This pin locates a robot tool and keeps a lock ball from falling out. Take the floor of its socket, in an aluminium body, as zero. Below it runs a reamed 3 mm hole, 5.5 mm long and open at the far end, so that the pin can be driven out for service. From above, a steel post with a ground 3.8 mm bore (+0.004) comes down to 0.6 mm; its bore ends at 5.4 mm. The play between them sets the tool's repeatability, and must stay near 0.01 mm at most. At a height of 3.5 mm, a 4 mm ball comes in from one side. It must be free to reach 3.83 mm from the pin's axis, centre to centre, but be stopped soon after. Twist on the tool pushes the pin sideways with 172 N. One pin per changer, 1,000 a year, and 500,000 couplings each.

The body is ground to 3.796 mm, 0.004 mm under the post's bore, with a tolerance of 0.003 mm. Play is then 0.011 mm at most. Stainless 420, hardened, slides steel on steel for the long life asked; body and shank are ground in one holding so that they share an axis.

The ball rules out a straight pin. When it is in place, its surface lies 1.83 mm from the pin's axis, and a full body would reach 1.90 mm. So the pin is cylindrical for 2.2 mm, then tapers over 2.6 mm to a tip of 2.2 mm. The taper clears the ball, stops it at 3.59 mm, and leads the post on.

The shank is 3.02 mm for a press fit and 4.5 mm long, under a shoulder that sits on the socket's floor. With the load at the top of the cylinder, it sees 172 × 2.2 / 2.7 = 140 MPa.

CAD program (FreeCAD, mm):

```python
"""Guide pin."""

import FreeCAD as App
import Part
from FreeCAD import Vector

LEAD_IN = 0.3
PRESS = 0.02  # of ground steel in reamed aluminium
SOCKET_DEPTH = 8
PIN_TIP_D, PIN_SUNK = 2.2, 3.2
PIN_PLAY, PIN_TAPER_L, PIN_HOLE = 0.004, 2.6, 3
PIN_SHANK_L = 4.5
PIN_H = SOCKET_DEPTH - PIN_SUNK
POST_BORE = 3.8


def half_section(points):
    """The (radius, length) outline of a round piece or bore."""
    corners = [Vector(r, 0, z) for r, z in points]
    return Part.Face(Part.makePolygon(corners + corners[:1]))


d = POST_BORE - PIN_PLAY
taper = PIN_TAPER_L
hole = PIN_HOLE

shank = (hole + PRESS) / 2
pin = half_section([
    (0, -PIN_SHANK_L),
    (shank - LEAD_IN, -PIN_SHANK_L),
    (shank, -PIN_SHANK_L + LEAD_IN),
    (shank, 0),
    (d / 2, 0),
    (d / 2, PIN_H - taper),
    (PIN_TIP_D / 2, PIN_H),
    (0, PIN_H),
]).revolve(Vector(0, 0, 0), Vector(0, 0, 1), 360)

result = pin
Part.show(result)
```
